- A robot's forearm swings through a window in the round elbow housing. This part shuts the window against fingers; 200 a year, dark.
- Datum: the elbow's centre, joint axis along x; angles count from straight down toward the front.
- Housing: half a ball of 49 mm radius below the joint, and above it an upright tube of the same radius, up to 55.5 mm over the joint. The wall is 2.5 mm. The window spans x ±34.5 and −72° to 132°.
- The forearm's flat link swings in the window between x = −33.35 and −27.
- The housing splits at x = 0. The half on the +x side is free to carry this part.
- Inside: the drive's motor, 32 mm in diameter, lies parallel to x with its centre 24.8 mm above the joint. Within the window's angles the rest stays inside 42 mm radius.
- Load: a poking finger.

The guard has to stay still while the link passes beside it, so it is a band that follows the housing: a ball about the elbow's centre up to the joint's height, and an upright tube above it. Its outer radius is 46 mm and its wall 2.5 mm, which puts it outside the drive and just under the housing's inner face of 46.5 mm.

It starts at x = −25.5, leaving 1.5 mm to the link. Away from the link a 9 mm slot stays open, which a small finger can enter: a shortfall. On the far side it runs 6 mm behind the edge of the window. There the rim is raised to 46.4 mm radius, so that it meets the housing with a 0.1 mm glue line all the way.

Round the joint it spans −78° to 136° and overlaps the window by 6° and 4°. It cannot go much further up, because the motor begins at about 140°.

The tube is there for the top of the window. Above the joint the housing runs straight up while a ball curves inward: at 132°, in the middle, they are 46.5 / cos 42° − 46 = 16.6 mm apart, and a finger goes in over a band of that shape. The tube stands about the housing's upright axis and has the ball's radii: 46 mm outside, 46.4 mm at the rim and 43.5 mm inside. It lies 0.5 mm under the window's upper edge. Its end at 136° leaves at least 24.8 × sin 44° − 16 = 1.2 mm to the motor.

A thin shell with a stepped rim is a simple resin print, painted before bonding.

The part in build123d (millimetres):

```python
"""Elbow guard. Covers the elbow's window but for the link's slot; its raised rim is bonded into the housing's half on the +x side."""

import math
from build123d import *

FAR = 700  # reach of cutting bodies
LIMB_WALL = 2.5
BOND = 0.1
ARM_R = 49
GUARD_R = 46
ELBOW_WINDOW = 34.5
FLANGE_OFFSET = 27


def polar(r, angle):
    return r * math.cos(math.radians(angle)), r * math.sin(math.radians(angle))


def rounded(corners):
    """A face through corners (u, v, radius)."""
    face = Face(Wire.make_polygon([c[:2] for c in corners]))
    for u, v, radius in corners:
        if radius:
            face = face.fillet_2d(radius, [face.vertices().sort_by_distance((u, v, 0))[0]])
    return face if face.normal_at().Z > 0 else -face


def fan(start, end):
    """A sector in a limb's side view; angles count from straight down."""
    return rounded([(0, 0, 0), *((*polar(150, start - 90 + (end - start) * k / 4), 0) for k in range(5))])


def along_x(face, x0, x1):
    return Solid.extrude(Plane.YZ.offset(x0) * face, (x1 - x0, 0, 0))


def block(x0=-FAR, x1=FAR, y0=-FAR, y1=FAR, z0=-FAR, z1=2 * FAR):
    return Solid.make_box(x1 - x0, y1 - y0, z1 - z0, Plane((x0, y0, z0)))


def cut(*bodies):
    """Takes bodies away from the part being built."""
    add(list(bodies), mode=Mode.SUBTRACT, clean=False)


def keep(body):
    """Keeps what the part being built shares with body."""
    add(body, mode=Mode.INTERSECT, clean=False)


def band(bodies, start, end):
    """A shell with a raised rim, between two angles round the joint."""
    outer, rim, inner = bodies
    with BuildPart() as piece:
        add([outer & block(1.5 - FLANGE_OFFSET, ELBOW_WINDOW), rim & block(ELBOW_WINDOW, ELBOW_WINDOW + 6)])
        cut(inner)
        keep(along_x(fan(start, end), -FAR, FAR))
    return piece.part


radii = GUARD_R, ARM_R - LIMB_WALL - BOND, GUARD_R - LIMB_WALL
balls = [Rot(0, 90, 0) * Solid.make_sphere(r).rotate(Axis.Z, 180) for r in radii]
tubes = [Solid.make_cylinder(r, FAR, Plane((0, 0, -FAR / 2))) for r in radii]  # upright, as the housing is above the joint
with BuildPart() as guard:
    add([band(balls, -78, 90), band(tubes, 90, 136)])

result = guard.part
```
